The connector box on a hanging robot arm holds a battery, a small circuit board and terminals. It needs a lid that a fitter can take off to change the battery.
- Box rim: flat, 158 × 186 outside, corners of radius 4.
- M4 threads in the rim at ±72 and ±86 from its centre.
- The opening is 136 × 162, and the tallest part inside ends 2 mm below the rim.
- A hand may lean on the lid with 100 N.
- Dry, dusty hall; no water jets.
- The 200 V leads of the arm's motors also run through the box, which is aluminium and earthed.
- 20 a year.

With only 2 mm free under the rim, ribs or a dished lid won't do, so this is a flat sheet. I use 5052 aluminium, laser-cut, deburred and painted.

At 3.04 thick it bends about 0.15 mm in the middle under 100 N, far from the parts below. The outline follows the rim exactly, 158 × 186 with 4 mm corners, so no edge stands out to catch a sleeve.

Four 4.5 mm holes sit over the rim's threads. They give the M4 screws a quarter of a millimetre all round, which takes up the tolerance between sheet and box.

There is no gasket. Flat on flat keeps out coarse dust, but not fine dust or water, and a wetter hall would need a seal.

Painted all over, the lid would have no sure path to earth, and a damaged 200 V lead could make it live under a hand. So a ring 10 mm across round the top left hole is masked on the outside before painting, and a toothed M4 washer, 8 mm across, sits there under the screw's head. This screw goes into a clean thread without thread locker and joins the lid to the earthed box. I ask the box's designer to keep that thread, 72 mm left of the rim's centre and 86 mm above it, free of paint. The fitter must put the washer back after each change of battery.

An electric shock warning sign sticks to the middle of the outside, with the words "Lock off 200 V before opening". The lid would also fit upside down; with the sign upright, the bare ring is at its own thread.

The part in CadQuery (millimetres):

```python
"""Box cover."""

import cadquery as cq

CLEARANCE = {3: 3.4, 4: 4.5, 5: 5.5, 6: 6.6, 8: 9, 10: 11, 12: 13.5, 16: 17.5}

COVER_T = 3.04
BOX_W = 158
BOX_H = 186

thickness = COVER_T
# Outside, at z = thickness: no paint within 10 across round the hole at (-72, 86), for the earthing washer; warning sign in the middle, upright along y

result = (
    cq.Workplane("XY")
    .box(BOX_W, BOX_H, thickness, centered=(True, True, False))
    .edges("|Z")
    .fillet(4)
    .faces(">Z")
    .workplane(origin=(0, 0, thickness))
    .rarray(BOX_W - 14, BOX_H - 14, 2, 2)
    .hole(CLEARANCE[4])
)
```
